A hot extruder barrel is held at one end and rests near the other on a bronze saddle, and this column carries that saddle at an adjustable height. Measured up from the machine's deck, an M20 stud reaches to 55, a lock nut 10 high on it lies directly under the column at 24, and the saddle's underside is at 87; the saddle is 8 thick, has a 16 mm hole, and the barrel slides across its top. Barrel, screws and die weigh about 75 kg, the deck is wiped down often, and 12 columns are needed a year.

Height must be set once and then hold, so the column is a long nut on the stud: turn it to raise the barrel, then lock it from below. The body is 87 − 24 = 63 tall.

The thread is 40 deep and the stud enters by 31, which leaves room to screw the column down. Two flats 36 apart and 16 high at the foot take a spanner, next to the lock nut.

On top a pin of 15.9 locates the saddle. It is 7 long in a saddle 8 thick, so it ends 1 below the surface and the barrel can't catch on it.

I turn it from 304 bar, which stands up to the wiping, and mill the flats. Strength doesn't set the 40 mm diameter: even the whole 75 kg gives 740 N / 896 mm² = 0.8 MPa where flats and thread overlap. The width gives the saddle a broad shoulder to sit on.

The part in build123d (millimetres):

```python
"""Support column; z from its foot, which stands 24 above the deck."""

import math
from build123d import *

DECK = 720
AXIS_Z = 860
FLANGE_H = 90
COLUMN_Z = 24
COLUMN_THREAD = 40
COLUMN_FLATS = 16
SADDLE_T = 8
COLUMN_H = AXIS_Z - FLANGE_H / 2 - SADDLE_T - DECK - COLUMN_Z
COLUMN_D = 40
COLUMN_SPANNER = 36
SADDLE_SEAT = 16
PITCH = {3: 0.5, 4: 0.7, 5: 0.8, 6: 1, 8: 1.25, 10: 1.5, 12: 1.75, 20: 2.5}
M3, M4, M5, M6, M8, M10, M12, M20 = PITCH.items()
G38 = (16.66, 1.337)
G12 = (20.96, 1.814)
UNF = (12.7, 1.27)
CUT, ORIGIN = Mode.SUBTRACT, ((0, 0),)


def outline(*corners):
    """A polygon; a third number rounds that corner."""
    with BuildSketch() as sketch:
        with BuildLine():
            Polyline(*[corner[:2] for corner in corners], close=True)
        make_face()
        for u, v, radius in (corner for corner in corners if len(corner) == 3):
            fillet(sketch.vertices().sort_by_distance((u, v, 0))[0], radius)
    return sketch.sketch


def block(x0, x1, y0, y1, z0, z1, mode=Mode.ADD):
    with Locations(((x0 + x1) / 2, (y0 + y1) / 2, (z0 + z1) / 2)):
        Box(abs(x1 - x0), abs(y1 - y0), abs(z1 - z0), mode=mode)


def rod(diameter, start, end, axis="Z", at=ORIGIN, mode=Mode.ADD):
    middle = (start + end) / 2
    with Locations(*[{"X": (middle, u, v), "Y": (u, middle, v), "Z": (u, v, middle)}[axis] for u, v in at]):
        Cylinder(diameter / 2, abs(end - start), rotation={"X": (0, 90, 0), "Y": (90, 0, 0), "Z": (0, 0, 0)}[axis], mode=mode)


def hole(diameter, start, end, axis="Z", at=ORIGIN):
    rod(diameter, start, end, axis, at, CUT)


def core_size(thread):
    return {M12: 10.2, G38: 15.25, G12: 19, UNF: 11.5}.get(thread, round(thread[0] - thread[1], 1))


def tapped(thread, mouth, end, axis="Z", at=ORIGIN, spare=3):
    """A blind thread, drilled some pitches deeper."""
    hole(thread[0], mouth, end, axis, at)
    hole(core_size(thread), end, end + math.copysign(spare * thread[1], end - mouth), axis, at)


def turned(*profile, mode=Mode.ADD):
    """A closed profile of (diameter, z) about Z; a third number rounds that corner."""
    revolve(Plane.XZ * outline(*[(diameter / 2, *rest) for diameter, *rest in profile]), Axis.Z, mode=mode)


def shaft(start, *steps, lead=0.5):
    """A stepped shaft along Z with chamfered ends; each step is (diameter, where it ends)."""
    starts = [start + lead] + [end for _, end in steps[:-1]]
    corners = [corner for (diameter, end), begin in zip(steps, starts) for corner in ((diameter, begin), (diameter, end))]
    last, end = steps[-1]
    turned((0, start), (steps[0][0] - 2 * lead, start), *corners[:-1], (last, end - lead), (last - 2 * lead, end), (0, end))


with BuildPart() as part:
    shaft(0, (COLUMN_D, COLUMN_H), (SADDLE_SEAT - 0.1, COLUMN_H + SADDLE_T - 1))
    tapped(M20, 0, COLUMN_THREAD)
    for side in (-1, 1):
        block(side * COLUMN_SPANNER / 2, side * COLUMN_D, -COLUMN_D, COLUMN_D, 0, COLUMN_FLATS, CUT)

result = part.part
```
